Twelve slots in a motor's stator each hold the sides of two coils of different phases, on a 200 V drive. After winding, each slot needs its mouth shut and its coils parted by one piece, pushed in from the end.

From the motor's axis: the mouth is 3.5 mm wide. Behind it, the tooth shoes' inner faces lie 60.5 mm out along each tooth's middle, and tooth middles are 30° apart. Paper 0.25 mm thick lines the slot. The turns begin 1.1 mm behind the shoes, and a 4 mm lane stays free between the coils. The lined back of the slot is 85.7 mm out at the slot's middle. The stack is 50 mm long and its paper stands 3 mm out at both ends. Expect 140 °C and impregnating varnish. That makes 24,000 a year.

It must insulate at 140 °C, take varnish and come in large numbers, so I mould it in PPS-GF40.

The section is a T with a bent foot. The foot is 0.8 mm thick, within the 0.85 mm between paper and turns, and its two halves lean 15 degrees each to lie flat behind the shoes. It laps each shoe by 3 mm, so it cannot drop through the 3.5 mm mouth.

The web stands on the foot's ridge and runs out to just short of the paper at the slot's back, so turns of the two phases cannot touch. It is 1.3 mm thick at the root, which leaves 1.35 mm of lane on each side for sliding in. It thins by 0.55 degrees a side, because the mould draws along it. The length is 56 mm, so the foot ends level with the paper.

The model, in CadQuery:

```python
"""Slot wedge. Its foot shuts the slot's mouth, and its web parts the two phases."""

from math import cos, radians, sin, tan
import cadquery as cq

MOULD_DRAFT = 0.5
SHEET = 0.5
SHEETS = 100
STACK_L = SHEET * SHEETS
SLOTS = 12
SHOE_AT = 60.5
SLOT_BACK = 83
SLOT_MOUTH = 3.5
PAPER = 0.25
CUFF = 3
WEDGE_T, WEDGE_LAP, SEPARATOR_T = 0.8, 3, 1.3
COIL_TO = SLOT_BACK - 2 * PAPER


def polar(radius, angle):
    return radius * cos(radians(angle)), radius * sin(radians(angle))


def turned(point, angle):
    """A point (x, y, ...) swung about the origin."""
    x, y, *rest = point
    c, s = polar(1, angle)
    return (x * c - y * s, x * s + y * c, *rest)


def lean(height, draft):
    return height * tan(radians(draft))


HALF_SLOT = 180 / SLOTS


def slot_edge(along, gap):
    """How far from a tooth's middle a line lies that keeps this gap from the slot's middle."""
    return lean(along, HALF_SLOT) - gap / cos(radians(HALF_SLOT))


LINER_L = STACK_L + 2 * CUFF


def wedge_face(along):
    """One face of the wedge's foot, which lies on the liner behind both tooth shoes: tip, ridge, tip."""
    x, y = turned((along, slot_edge(SHOE_AT, SLOT_MOUTH / 2) - WEDGE_LAP), -HALF_SLOT)
    return [(x, y), (along / cos(radians(HALF_SLOT)), 0), (x, -y)]


WEDGE_UNDER, WEDGE_OVER = wedge_face(SHOE_AT + PAPER), wedge_face(SHOE_AT + PAPER + WEDGE_T)

root, tip = WEDGE_UNDER[1][0] + WEDGE_T / 2, COIL_TO / cos(radians(HALF_SLOT))
foot = cq.Workplane("XY").polyline([*WEDGE_UNDER, *WEDGE_OVER[::-1]]).close().extrude(LINER_L)
web = (
    cq.Workplane("YZ", origin=(root, 0, LINER_L / 2))
    .rect(SEPARATOR_T, LINER_L)
    .extrude(tip - root, taper=1.1 * MOULD_DRAFT)
)

result = foot.union(web)
```
